Design the pinion for a small coreless motor that drives a servo's gear train.

Measure heights from the motor's mounting face. The shaft is 1.5 mm across and ends at 3.0 mm; the motor's nose takes up the first 0.8 mm. The mating steel wheel has 50 teeth of module 0.3 with a 25 degree pressure angle, a profile shift of -0.3 and 0.03 mm of backlash cut into it. Its axis is 9 mm away and its teeth lie between 1.75 and 2.65 mm.

The motor goes in with the pinion already on, through a 4.2 mm hole. A roof stands at 3.3 mm.

The shaft turns at up to 20,000 rpm, in both directions, and stalls at 16 mN m. The gears are greased. There is no room for a screw or key. We build 3,000 servos a year.

The centre distance fixes the tooth count: 2 x 9 / 0.3 = 60 teeth in all, so 10 here. At 25 degrees, fewer than about 11 teeth are undercut, so the profile is shifted out by 0.3, which matches the wheel's -0.3. Tips are shortened by 0.15 module so they do not run to a point, and come to 3.69 mm across, inside the 4.2 mm hole.

At stall the tooth force is 16 / 1.5 = 11 N, little enough for brass, which cuts cleanly at this size and runs well on steel.

The pinion is turned from rod, its bore is sized with a round broach, and the teeth are hobbed. The bore is 1.48 mm for a press fit. The wheel needs only 0.9 mm of tooth width, but I make the pinion 2 mm long for grip on the shaft. It then runs from 1.0 to 3.0 mm, clear of nose and roof.

The part in build123d (millimetres):

```python
"""Motor pinion; z = 0 is its lower end, 1.0 above the motor's mounting face."""

from math import acos, cos, pi, radians, sin, tan
from build123d import *

UP = (Align.CENTER, Align.CENTER, Align.MIN)
STAGES = [(0.3, 10, 50, 0.03), (0.3, 12, 48, 0.02), (0.4, 10, 35, 0.01), (0.5, 10, 34, 0.01)]
PRESSURE_ANGLE, SHIFT, TIP_CUT = 25, 0.3, 0.15
PRESS = 0.02
MOTOR_PINION_W = 2
MOTOR_SHAFT_D = 1.5


def tip_diameter(module, teeth, shift):
    return module * (teeth + 2 + 2 * shift - 2 * TIP_CUT * (shift > 0))


def toothed(module, teeth, shift, backlash):
    """An involute gear's face, with a tooth on +x."""
    a, pitch_r = radians(PRESSURE_ANGLE), module * teeth / 2
    base_r = pitch_r * cos(a)
    tip_r = tip_diameter(module, teeth, shift) / 2
    root_r = pitch_r + module * (shift - 1.25)
    low_r = max(base_r, root_r)

    def half_tooth(r):
        b = acos(min(base_r / r, 1))
        return (module * (pi / 2 + 2 * shift * tan(a)) - backlash) / (2 * pitch_r) + tan(a) - a - tan(b) + b

    def at(r, turn):
        return r * cos(turn), r * sin(turn)

    flank, step = [low_r + (tip_r - low_r) * (k / 4) ** 1.5 for k in range(5)], 2 * pi / teeth
    with BuildLine() as tooth:
        for side in (-1, 1):
            for radii in (flank[:3], flank[2:]):
                ThreePointArc(*[at(r, side * half_tooth(r)) for r in radii])
            if low_r > root_r:
                Line(at(root_r, side * half_tooth(low_r)), at(low_r, side * half_tooth(low_r)))
        ThreePointArc(*[at(tip_r, side * half_tooth(tip_r)) for side in (-1, 0, 1)])
        ThreePointArc(*[at(root_r, turn) for turn in (half_tooth(low_r), step / 2, step - half_tooth(low_r))])
    with BuildSketch() as sketch:
        make_face([edge.rotate(Axis.Z, 360 * k / teeth) for k in range(teeth) for edge in tooth.edges()])
    return sketch.sketch


def pinion_face(stage):
    return toothed(STAGES[stage][0], STAGES[stage][1], SHIFT, STAGES[stage][3])


with BuildPart() as pinion:
    extrude(pinion_face(0), MOTOR_PINION_W)
    Cylinder((MOTOR_SHAFT_D - PRESS) / 2, MOTOR_PINION_W, align=UP, mode=Mode.SUBTRACT)

result = pinion.part
```
